Under the nose of a mobile robot, two of these meet the spring contacts of a floor dock and pass 20 A at 48 V. Each sits on the flat underside of an insulating block, 32 mm above the floor, where two sleeves with a 5.5 mm bore lie 44 mm apart along the robot; the pair stand 60 mm apart across it. The dock's tips are 8 mm wide and land up to 6 mm off to either side and 12 mm off lengthwise. Nothing may hang lower than 20 mm above the floor, and the surface is wiped over by the tips several times a day and gets damp from floor cleaning. Yearly need: 2,000.

Landing scatter sets the size. Across the robot the tip needs 8 + 2 x 6 = 20 mm, and the strip is 24 mm wide. Lengthwise it needs 32 mm; the two screw heads leave 32.8 mm of clear copper between them. The strip is 70 mm long to carry those screws, with 8 mm corner radii.

Copper is chosen for low contact heating. At 20 A over 24 x 6 mm the current density is only 0.14 A/mm², so the 6 mm thickness is there for the screws: M5 countersunk heads sink 3.1 mm and stay flush, so a sliding tip can't catch on them. The lower face ends 26 mm above the floor.

The outline is laser-cut, the holes are drilled and countersunk, and tumbling takes off the burrs. Then 10 µm of nickel keeps the wet copper from tarnishing. The two strips lie 36 mm apart, edge to edge.

CAD program (OpenSCAD, mm):

```openscad
// Charging contact, drawn upside down: z = 0 lies against the block, the countersunk face looks at the floor, and y runs along the robot.

$fn = 96;

CLEAR = 5.5;  // M5
CONTACT_W = 24;
CONTACT_L = 70;
CONTACT_T = 6;
CONTACT_SCREW = 22;
SIDES = [1, -1];  // toward the strip's two ends

corner = 8;
eps = 0.01;

module rounded_rectangle(w, l, r) {
    offset(r = r)
        square([w - 2 * r, l - 2 * r], center = true);
}

// 90 degree seat for an ISO 10642 head, its rim at z = 0
module countersink(size) {
    depth = 0.62 * size;
    translate([0, 0, -depth])
        cylinder(h = depth + eps, r1 = size / 2, r2 = 1.12 * size + eps);
}

difference() {
    linear_extrude(CONTACT_T)
        rounded_rectangle(CONTACT_W, CONTACT_L, corner);

    for (s = SIDES)
        translate([0, s * CONTACT_SCREW, 0]) {
            translate([0, 0, -eps])
                cylinder(h = CONTACT_T + 2 * eps, d = CLEAR);
            translate([0, 0, CONTACT_T])
                countersink(5);
        }
}
```
